We need the central body of a two-handed die stock, 20,000 a year. Heights are from the die-side face, angles about the tool's axis.

- Die: 25 × 9 mm, entering from that face, bore 25 D10, 20 mm opening behind. M5 cone-point screws at 225, 270 and 315 degrees hold it; the outer two enter dimples at half thickness and must pull it inward. It is pushed against the wall opposite them.
- Handles: 10 mm bars at 0 and 180 degrees, height 10, shoulders 30 mm from the axis. Stub: 8.28 mm spigot 4.5 long with a 0.2 mm root fillet, then M8 × 1 to 14 mm.
- Three jaws, 8 × 4 mm, at 90, 210 and 330 degrees, sliding radially, tops at 16.9. Their 4 mm screws rise through the top from 12.6.
- A plate turns on top at height 20, centred by walls on a 35.82 mm circle reaching 2.7 mm down, with a 0.6 mm bend.

Each handle takes 125 N, 100 mm from the axis. Expect oil and chips.

Hollows, bosses and a ring in one piece, 20,000 times a year, point to zinc die casting, parted through the handle axis. Faces that guide or locate are machined. That includes the top, where the plate turns: cast at 20 mm it would leave nothing to mill, so the ring leaves the die 20.3 mm high and is milled to 20.

The ring is 36.5 mm across and 20 mm high. The pocket is 25.1 mm across and 9.5 mm deep, set 0.05 mm toward the screws so that the pressed die lies on the axis. The screw holes sit 4.3 mm from the seat, not 4.5, so the outer points pull the die in.

The jaws run in 8.1 × 4.1 mm T-slots under 3.1 mm lips. A groove below them, down to 11.5 mm, clears the screw tips. The 35.6 mm register leaves the plate 0.11 mm a side, and its 0.6 mm chamfer clears the bend.

Each 11.5 mm boss has a bored 8.3 mm mouth, countersunk for the fillet, then thread. At the ring it carries 125 × 82 = 10.2 N m on about 114 mm³: 90 MPa nominal. The 1.5 mm blend there limits the notch.

The model, in CadQuery:

```python
"""Body."""

import cadquery as cq
from math import asin, cos, degrees, hypot, radians, sin, sqrt, tan

DIE_D, DIE_H = 25, 9  # round split die, ISO 2568 / DIN 223
RING_D, RING_H, RING_EDGE, FOOT_EDGE = 36.5, 20, 0.8, 0.4
AXIS_Z = 10  # handle axis and parting plane
DRAFT_OUT, DRAFT_IN, CAST_R = 1, 2, 0.6
STOCK = 0.3  # cast on in the die pocket and on the ring's top, for machining
CAST_H = RING_H + STOCK  # the ring's height as it leaves the die
POCKET_D, POCKET_H, POCKET_LEAD = DIE_D + 0.1, DIE_H + 0.5, 0.4  # bore 25 D10 of ISO 2568
THROAT_D = 20  # passes rod and chips, ISO 2568
REGISTER_D, REGISTER_H = 35.6, 3.2  # the milled top of the ring, on which the cam plate turns; its step runs out into the T-slots
FLOOR_Z, RIM_WALL = 11.5, 2
BOSS_D, BOSS_END, BEAD_R, BOSS_BLEND = 11.5, 30, 1.7, 1.5
BOSS_ROOT, BOSS_NOSE = 13, 11.5  # the boss runs on into the hollow and ends in a cone
HANDLE_ANGLES = (0, 180)
JAW_ANGLES = (90, 210, 330)
CHANNEL_W, NECK_W = 11, 5.2  # over the channel's walls; between its lips
WAY_W, WAY_H, WAY_Z = 8.1, 4.1, 12.8  # T-slot in which a jaw slides
SCREW_ANGLES = (225, 270, 315)
SCREW_Z = POCKET_H - 4.3  # nearer the seat than the die's middle, so that the points draw the die in
STUB_D = 8
STUB_PITCH = 1
STUB_L = 14
SOCKET_TAP, SOCKET_DRILL = STUB_L + 1, STUB_L + 2.5  # depths in the boss; the floor is flat
SOCKET_MOUTH_D, SOCKET_MOUTH_L = 8.3, 6  # bored H7, clear of the tap
SPIGOT_FILLET = 0.2
SOCKET_SINK_D = SOCKET_MOUTH_D + 2 * SPIGOT_FILLET  # clears the fillet, so that the shoulder seats
CORE_D, CORE_L = 6.7, 16  # cast lead of the socket
SCALLOP_BEND = 0.6
SCREW_M = 5
RING_TOP_R = RING_D / 2 - (CAST_H - AXIS_Z) * tan(radians(DRAFT_OUT))
POCKET_Y = (DIE_D - POCKET_D) / 2  # toward the screws: pressed against the far wall, the die lies on the guide's axis


def polar(r, angle):
    return r * cos(radians(angle)), r * sin(radians(angle))


def radial(angle, r, z):
    """A plane whose normal points outward along a radius of the ring."""
    return cq.Plane((*polar(r, angle), z), (*polar(1, angle + 90), 0), (*polar(1, angle), 0))


def is_root(edge):
    """Whether an edge lies between a boss and the outside of the ring."""
    p = edge.positionAt(0.5)
    on_boss = abs(hypot(p.y, p.z - AXIS_Z) - BOSS_D / 2) < 0.01
    return on_boss and RING_TOP_R < hypot(p.x, p.y) < RING_D / 2 + 0.01


def is_hollow_seam(edge):
    """Whether an edge bounds the hollows' floor or lies between a boss and a hollow's wall."""
    p = edge.positionAt(0.5)
    top = max(edge.startPoint().z, edge.endPoint().z)
    return (
        hypot(p.x, p.y) < RING_TOP_R - RIM_WALL + 0.01
        and p.z > FLOOR_Z - 0.01
        and top < AXIS_Z + BOSS_D / 2 + 0.1
        and abs(abs(p.x) - BOSS_ROOT) > 0.001  # the edge of the boss's own cone stays sharp
    )


def make_casting():
    """The body as it leaves the die."""
    lean_out, lean_in = tan(radians(DRAFT_OUT)), tan(radians(DRAFT_IN))
    rise = CAST_H - FLOOR_Z

    # ring, drafted both ways from the parting
    casting = (
        cq.Workplane("YZ")
        .polyline([(0, 0), (RING_D / 2 - AXIS_Z * lean_out, 0), (RING_D / 2, AXIS_Z), (RING_TOP_R, CAST_H), (0, CAST_H)])
        .close()
        .revolve(360, (0, 0), (0, 1))
        .faces(">Z").edges().fillet(RING_EDGE)
        .faces("<Z").edges().fillet(FOOT_EDGE)
    )

    # hollows between the channel walls
    rim_r, throat_r = RING_TOP_R - RIM_WALL, THROAT_D / 2 + rise * lean_in
    rim_a, throat_a = (degrees(asin(CHANNEL_W / 2 / r)) for r in (rim_r, throat_r))
    pitch = 360 / len(JAW_ANGLES)
    hollows = cq.Workplane(origin=(0, 0, CAST_H)).moveTo(*polar(rim_r, JAW_ANGLES[0] - rim_a))
    for a in JAW_ANGLES:
        hollows = (
            hollows.lineTo(*polar(throat_r, a - throat_a))
            .threePointArc(polar(throat_r, a), polar(throat_r, a + throat_a))
            .lineTo(*polar(rim_r, a + rim_a))
            .threePointArc(polar(rim_r, a + pitch / 2), polar(rim_r, a + pitch - rim_a))
        )
    outline = cq.Face.makeFromWires(hollows.close().val())
    upper = outline.fillet2D(2 * CAST_R, outline.Vertices()).outerWire()
    lower = upper.offset2D(-rise * lean_in, "intersection")[0].translate(cq.Vector(0, 0, -rise))
    casting = casting.cut(cq.Workplane(obj=cq.Solid.makeLoft([upper, lower])))

    # beaded bosses
    bead_x, reach = BOSS_END - BEAD_R, BEAD_R + CAST_R
    blend_l = sqrt(reach**2 - CAST_R**2)
    boss = (
        cq.Workplane(cq.Plane((0, 0, AXIS_Z), (1, 0, 0), (0, 1, 0)))
        .moveTo(BOSS_NOSE, 0)
        .lineTo(BOSS_END, 0)
        .lineTo(BOSS_END, BOSS_D / 2)
        .threePointArc(
            (bead_x, BOSS_D / 2 + BEAD_R),
            (bead_x - blend_l * BEAD_R / reach, BOSS_D / 2 + CAST_R * BEAD_R / reach),
        )
        .tangentArcPoint((bead_x - blend_l, BOSS_D / 2), relative=False)
        .lineTo(BOSS_ROOT, BOSS_D / 2)
        .lineTo(BOSS_NOSE, (FLOOR_Z - AXIS_Z) / 2)
        .close()
        .revolve(360, (0, 0), (1, 0))
    )
    for a in HANDLE_ANGLES:
        casting = casting.union(boss.rotate((0, 0, 0), (0, 0, 1), a))

    # blends at the bosses' roots, and in the hollows
    casting = casting.edges().filter(is_root).fillet(BOSS_BLEND)
    casting = casting.edges().filter(is_hollow_seam).fillet(CAST_R)

    # die pocket with its stock, and the throat
    pocket = (
        cq.Workplane()
        .circle(POCKET_D / 2 - STOCK)
        .extrude(POCKET_H - STOCK, taper=DRAFT_IN)
        .faces(">Z").edges().fillet(CAST_R)
    )
    casting = casting.cut(pocket).cut(cq.Workplane().circle(THROAT_D / 2).extrude(CAST_H))

    # open necks of the channels
    foot_w = NECK_W - 2 * rise * lean_in
    neck = (
        cq.Sketch()
        .polygon([(-NECK_W / 2, 0), (-foot_w / 2, -rise), (foot_w / 2, -rise), (NECK_W / 2, 0), (-NECK_W / 2, 0)])
        .vertices("<Y")
        .fillet(CAST_R)
    )
    for a in JAW_ANGLES:
        casting = casting.cut(cq.Workplane(radial(a, 0, CAST_H)).placeSketch(neck).extrude(RING_D))

    # cored leads of the handle sockets
    for a in HANDLE_ANGLES:
        core = (
            cq.Workplane(radial(a, BOSS_END, AXIS_Z))
            .circle(CORE_D / 2)
            .workplane(offset=-CORE_L)
            .circle(CORE_D / 2 - CORE_L * lean_in)
            .loft()
        )
        casting = casting.cut(core)
    return casting


body = make_casting()

# die pocket and its lead-in
pocket = (
    cq.Workplane("XZ", origin=(0, POCKET_Y, 0))
    .polyline([
        (0, 0),
        (POCKET_D / 2 + POCKET_LEAD, 0),
        (POCKET_D / 2, POCKET_LEAD),
        (POCKET_D / 2, POCKET_H),
        (0, POCKET_H),
    ])
    .close()
    .revolve(360, (0, 0), (0, 1))
)
body = body.cut(pocket)

# milled top and register for the cam plate, chamfered to clear the bend above the plate's centring walls
register = (
    cq.Workplane("XZ", origin=(REGISTER_D / 2, 0, RING_H))
    .polyline([
        (-REGISTER_D / 2, 0),
        (-SCALLOP_BEND, 0),
        (0, -SCALLOP_BEND),
        (0, -REGISTER_H),
        (REGISTER_H, -REGISTER_H),
        (REGISTER_H, STOCK),
        (-REGISTER_D / 2, STOCK),
    ])
    .close()
    .revolve(360, (-REGISTER_D / 2, 0), (-REGISTER_D / 2, 1))
)
body = body.cut(register)

# T-slots for the jaws
for a in JAW_ANGLES:
    body = body.cut(cq.Workplane(radial(a, 0, WAY_Z + WAY_H / 2)).rect(WAY_W, WAY_H).extrude(BOSS_END))

# handle sockets
socket = (
    cq.Workplane("XZ", origin=(BOSS_END, 0, AXIS_Z))
    .polyline([
        (0, 0),
        (0, SOCKET_SINK_D / 2),
        (-SPIGOT_FILLET, SOCKET_MOUTH_D / 2),
        (-SOCKET_MOUTH_L, SOCKET_MOUTH_D / 2),
        (-SOCKET_MOUTH_L, STUB_D / 2),
        (-SOCKET_TAP, STUB_D / 2),
        (-SOCKET_TAP, (STUB_D - STUB_PITCH) / 2),
        (-SOCKET_DRILL, (STUB_D - STUB_PITCH) / 2),
        (-SOCKET_DRILL, 0),
    ])
    .close()
    .revolve(360, (0, 0), (1, 0))
)
for a in HANDLE_ANGLES:
    body = body.cut(socket.rotate((0, 0, 0), (0, 0, 1), a))

# die screw holes
for a in SCREW_ANGLES:
    body = body.cut(cq.Workplane(radial(a, RING_D / 2, SCREW_Z)).circle(SCREW_M / 2).extrude(-RING_D / 4))

result = body
```
